Near the end of its stroke, an air cylinder's piston runs over a hollow boss, and this seal traps the air around it so that it brakes the load. When the stroke reverses, supply air arrives through the boss and must get past the seal into the chamber at once.

The seal sits inside the piston, in a groove 15 mm in diameter and 3.15 wide, whose mouth is 11.5. The boss is 10.04 in diameter, with a nose that tapers by 1 mm of radius over 3 mm. It enters at up to 1 m/s. Trapped air reaches 1.45 MPa for a moment. The surroundings are greased, at 5 to 60 °C. Each cylinder has two, so 40,000 a year.

Sealing one way and opening the other is what a U-ring does. With its lips toward the chamber, trapped air spreads them against boss and groove. Air from the boss side folds them in and passes. An O-ring would seal both ways and delay the return stroke.

The ring is compression moulded in NBR, 2.8 mm wide, so it has 0.35 mm of axial play in the groove. Each lip stands out 0.35 mm beyond the nominal gap. That makes the inner lip 9.3 mm in diameter at its tip, which meets the boss on its tapered nose and not on an edge. The lips are 0.9 mm thick at the tip.

The heel fills 45% of the width. Its inner diameter is 10.6 mm, so it clears the boss and only the lip rubs. The mould parts at the end face of the lips.

The model, in build123d:

```python
"""Cushion seal. A U-ring with its heel on z = 0. It shuts on the cushion boss against the air that leaves, and lifts for the air that comes in."""

from build123d import *

BOSS_D = 10
CUSHION_GROOVE_D = 15
CUSHION_GROOVE = 3.15
LIP_SQUEEZE = 0.35
LIP_T = 0.9
HEEL_PLAY = 0.3
HEEL_SHARE = 0.45

gap, width = (CUSHION_GROOVE_D - BOSS_D) / 2, CUSHION_GROOVE - 0.35
back, tip, heel = gap - HEEL_PLAY, gap + LIP_SQUEEZE, HEEL_SHARE * width
outline = [(0, 0), (back, 0), (back, heel), (tip, width), (tip - LIP_T, width), (back / 2 + 0.3, heel),
           (back / 2 - 0.3, heel), (LIP_T - LIP_SQUEEZE, width), (-LIP_SQUEEZE, width), (0, heel)]
with BuildPart() as seal:
    with BuildSketch(Plane.XZ):
        Polygon(*[(CUSHION_GROOVE_D / 2 - r, z) for r, z in reversed(outline)], align=None)
    revolve(axis=Axis.Z)

result = seal.part
```
